This bracket holds one of a treadmill's two handrail posts off the frame. Its datum is a point on the outer face of a steel side plate, with axes forward and up: the post's flat inner face lies 117 mm outboard and takes four M8 bolts at ±22 mm, 34 mm down and 52 mm up, a side beam's underside passes 75 mm up, leads and a brake cable enter the post 12 mm behind the datum through an opening of 26 mm, and the cable's M6 adjuster points forward, 21 mm from the plate and 22 mm down. Someone leaning on the handrail puts 750 N as far as 475 mm in front of the bolts; 4,000 brackets a year.

The leaning load turns the post about its bolts with 750 x 0.475 = 356 Nm, so the bracket needs two legs well apart. I bend a U from 130 x 8 mm flat bar, 100 mm wide and 117 mm deep, and weld its legs to the side plate and its top edge under the beam.

The couple puts 356 / 0.092 = 3,870 N on each leg, up on one and down on the other. Over 117 mm that is 453 Nm on a leg 130 mm high, or 20 MPa.

The bends have an inner radius of 12 mm, one and a half thicknesses, and leave a flat face for the post. That face has four M8 threads, 8 mm long, and the 26 mm opening for cable and leads. Each leg has an M6 thread at the adjuster's height. All holes are drilled and tapped in a jig. Mild steel suits the bending and the welding.

CAD program (OpenSCAD, mm):

```openscad
// Post mount.

$fn = 96;

PLATE_X = 226;
PLATE_T = 5;
PLATE_OUT = PLATE_X + PLATE_T;
BEAM_H = 30;
BEAM_TOP = 105;
MOUNT_W = 100;
MOUNT_T = 8;
MOUNT_H = 130;
CABLE_WAY = [-12, 0];
CABLE_WAY_D = 26;
MOUNT_BOLTS = [for (q = [-22, 22], v = [-34, 52]) [q, v]];
POST_X = 368;
POST_T = 40;
PIVOT_AT = [80, -78];
PULLEY_X = 237;
DISC_T = 4;
DISC_Z = 15;
MAGNET_T = 10;
AIR_GAP = 3;
CARRIER_T = 3;
HORN = 56;
CABLE_Z = 16;
CARRIER_W = DISC_T + 2 * (AIR_GAP + MAGNET_T + CARRIER_T);
CARRIER_X = PULLEY_X + DISC_Z + (DISC_T - CARRIER_W) / 2;

MOUNT_DEPTH = POST_X - POST_T / 2 - PLATE_OUT;
MOUNT_TOP = BEAM_TOP - BEAM_H + 0.2;

eps = 0.01;

// Four M8 for the post, one for the brake cable and the leads, and in each leg an M6 for the brake cable's adjuster.
module mount_holes() {
    translate([0, 0, MOUNT_DEPTH - MOUNT_T - eps])
        linear_extrude(MOUNT_T + 2 * eps) {
            for (p = MOUNT_BOLTS)
                translate(p) circle(d = 8);
            translate(CABLE_WAY) circle(d = CABLE_WAY_D);
        }
    translate([0, PIVOT_AT[1] + HORN, CARRIER_X + CABLE_Z - PLATE_OUT])
        rotate([0, 90, 0])
            cylinder(d = 6, h = MOUNT_W + 2 * eps, center = true);
}

// The outline of a block, with its two far corners rounded.
module bent_profile(width, depth, radius) {
    hull() {
        translate([-width / 2, 0])
            square([width, depth - radius]);
        for (side = [-1, 1])
            translate([side * (width / 2 - radius), depth - radius])
                circle(r = radius);
    }
}

module mount() {
    translate([0, MOUNT_TOP, 0])
        rotate([90, 0, 0])
            linear_extrude(MOUNT_H)
                difference() {
                    bent_profile(MOUNT_W, MOUNT_DEPTH, 2.5 * MOUNT_T);
                    translate([0, -eps])
                        bent_profile(MOUNT_W - 2 * MOUNT_T, MOUNT_DEPTH - MOUNT_T + eps, 1.5 * MOUNT_T);
                }
}

difference() {
    mount();
    mount_holes();
}
```
